This wheel keeps the upper run of a mower's rubber track from sagging. There are two per machine, so 600 a year.

It turns on two sealed 6204 bearings (20 x 47 x 14 mm) set side by side on a fixed axle. Measured outward from the track's centre line, the axle's 25.4 mm shoulder ends at 37 mm and the bearings fill 37 to 65 mm. A 32 mm washer then clamps their inner rings. The track's running face lies 50 mm above the axle's axis and is flat out to 54 mm. Its guide teeth reach out to 30 mm and must pass freely. Load is 700 N at most, at up to a few hundred rpm, in mud, grit and wet grass.

The axle height fixes the diameter at 100 mm. The wheel is turned from C45 bar in two chuckings. Grit wears the rim, and carbon steel stands that better than mild steel.

It is 33 mm wide and stands from 33 to 66 mm off the centre line. That leaves 3 mm beside the guide teeth and 18 mm of contact on the flat of the track. Both rim edges have 3 mm chamfers, so they do not cut the rubber.

Both bearings go in from the outer face, against a lip 4 mm thick. The lip's 40 mm bore stops the outer ring and clears the axle's shoulder. The seat is 46.98 mm for a light press, which alone holds the bearings on the open side. The outer face stands 1 mm past them. The body is left solid, at about 1.6 kg. It is powder coated with the seats masked.

CAD program (build123d, mm):

```python
"""Top roller. Its axis is z; z = 0 is its inner face, 33 mm out from the track's centre line, and +z points outward."""

import math
from functools import cache
from build123d import *

B6204 = (20, 47, 14, 28.6)
SEAT_GRIP = 0.02
TOP_ROLLER_D = 100
TOP_ROLLER_W = 33


def rounded(points, radii, closed=False):
    """A wire through the points, each corner rounded to its radius."""
    spans = []
    for k, (p, r) in enumerate(zip(points, radii)):
        if not r:
            spans.append((p, None, p))
            continue
        a, b = (points[k - 1] - p).normalized(), (points[(k + 1) % len(points)] - p).normalized()
        half = math.radians(a.get_angle(b)) / 2
        spans.append((p + a * (r / math.tan(half)), p + (a + b).normalized() * (r / math.sin(half) - r), p + b * (r / math.tan(half))))
    edges = []
    for (start, middle, end), following in zip(spans, spans[1:] + [spans[0] if closed else None]):
        if middle is not None:
            edges.append(Edge.make_three_point_arc(start, middle, end))
        if following and (following[0] - end).length > 1e-5:
            edges.append(Edge.make_line(end, following[0]))
    return Wire(edges)


def outline(*corners):
    """A face from corners (x, y) or (x, y, radius)."""
    if sum(a[0] * b[1] - a[1] * b[0] for a, b in zip(corners, corners[1:] + corners[:1])) < 0:
        corners = corners[::-1]
    return Face(rounded([Vector(*c[:2]) for c in corners], [c[2] if len(c) > 2 else 0 for c in corners], closed=True))


def turned(*profile):
    """A body of revolution about z from corners (radius, z)."""
    with BuildPart() as part:
        revolve(Plane.XZ * outline(*profile), Axis.Z)
    return part.part


TOP_ROLLER_LIP = TOP_ROLLER_W - 2 * B6204[2] - 1
TOP_ROLLER_INSIDE = [(20, 0), (20, TOP_ROLLER_LIP), ((B6204[1] - SEAT_GRIP) / 2, TOP_ROLLER_LIP), ((B6204[1] - SEAT_GRIP) / 2, TOP_ROLLER_W - 0.8), (B6204[1] / 2 + 0.8, TOP_ROLLER_W)]
TOP_ROLLER_OUTSIDE = [(TOP_ROLLER_D / 2 - 3, TOP_ROLLER_W), (TOP_ROLLER_D / 2, TOP_ROLLER_W - 3), (TOP_ROLLER_D / 2, 3), (TOP_ROLLER_D / 2 - 3, 0)]


@cache
def make_top_roller():
    return turned(*TOP_ROLLER_INSIDE, *TOP_ROLLER_OUTSIDE)


result = make_top_roller()
```
